A motor driver board loses 4 W in its power transistors and has no air flow, since the housing is sealed. Your part leads that heat into the aluminium motor cup below. Datum: the point on the cup under the middle of the transistors, z toward the board. The board's underside is at z = 15. A soft insulating pad of 24 x 20 mm, 3.5 thick, 5 W/m K, lies against it and wants a squeeze of 10 to 20 %. The cup has two M3 threads at x = ±7, y = 4. Two neighbours limit the room: a board pillar of 3.2 mm radius at (16, 7.8), and a turning wheel of 19 mm radius centred at (2, 32). Nothing hard may touch the board. The joint moves and shakes, so the part must not work loose. Make 30 a year.

The height follows from the pad: 12 mm of block leaves it 3 mm, a squeeze of 14 %. In plan the block matches the pad at 24 x 20 mm, with 2 mm corners. That stays 3 mm from the turning wheel and 0.8 mm from the pillar.

I mill it from 15 mm aluminium plate to 12 ± 0.1 mm, and drill and countersink the holes in the same clamping. Laser-cut 12 mm plate won't do: the pad's squeeze of 10 to 20 % asks for a block of 11.85 to 12.2 mm, rolled plate can be 0.3 mm or more off, and a laser can't cut clean 3.4 mm holes through 12 mm. The block itself hardly matters to the heat: 4 W x 0.012 / (167 x 0.00048) is 0.6 K, while the pad takes about 5 K. A dearer metal would gain nothing.

Two holes at (±7, 4) take M3 screws into the cup. They are countersunk, so the heads lie flush and the soft pad rests on a flat face, with no steel standing up toward the board. They go in with thread locker, so that they don't work loose as the joint shakes.

The part in build123d (millimetres):

```python
"""Heat block."""

from build123d import *

DOWN = (Align.CENTER, Align.CENTER, Align.MAX)
CUT = Mode.SUBTRACT
CLEAR = {2: 2.4, 3: 3.4, 4: 4.5, 5: 5.5, 6: 6.6, 8: 9}
SUNK_HEAD = 2.24  # ISO 10642 head, in diameters


def grid(xs, ys, z=0):
    return [Pos(x, y, z) for x in xs for y in ys]


def moved(frame, places):
    return [frame * place for place in places]


def holes(places, d, depth):
    with Locations(*places):
        Cylinder(d / 2, depth, align=DOWN, mode=CUT)


def sunk_holes(places, m, depth):
    holes(places, CLEAR[m], depth)
    with Locations(*[place * Pos(0, 0, 0.2) for place in places]):
        Cone(CLEAR[m] / 2 - 0.1, SUNK_HEAD * m / 2 + 0.2, (SUNK_HEAD * m - CLEAR[m]) / 2 + 0.3, align=DOWN, mode=CUT)


def outline(points, radius=0, plane=Plane.XY):
    """A sketch through these corners, rounded by radius."""
    with BuildSketch() as sketch:
        Polygon(*(points if area(points) > 0 else points[::-1]), align=None)
        if radius:
            fillet(sketch.vertices(), radius)
    return plane * sketch.sketch


def area(points):
    return sum(a[0] * b[1] - a[1] * b[0] for a, b in zip(points, points[1:] + points[:1])) / 2


def rectangle(x0, x1, y0, y1, radius=0, plane=Plane.XY):
    return outline([(x0, y0), (x1, y0), (x1, y1), (x0, y1)], radius, plane)


HEAT_BLOCK = (24, 20, 12)
HEAT_SCREWS = grid((-7, 7), (4,))


def heat_path(thickness):
    with BuildPart() as layer:
        extrude(rectangle(-HEAT_BLOCK[0] / 2, HEAT_BLOCK[0] / 2, -HEAT_BLOCK[1] / 2, HEAT_BLOCK[1] / 2, 2), thickness)
    return layer.part


with BuildPart() as spreader:
    add(heat_path(HEAT_BLOCK[2]))
    sunk_holes(moved(Pos(0, 0, HEAT_BLOCK[2]), HEAT_SCREWS), 3, HEAT_BLOCK[2])

result = spreader.part
```
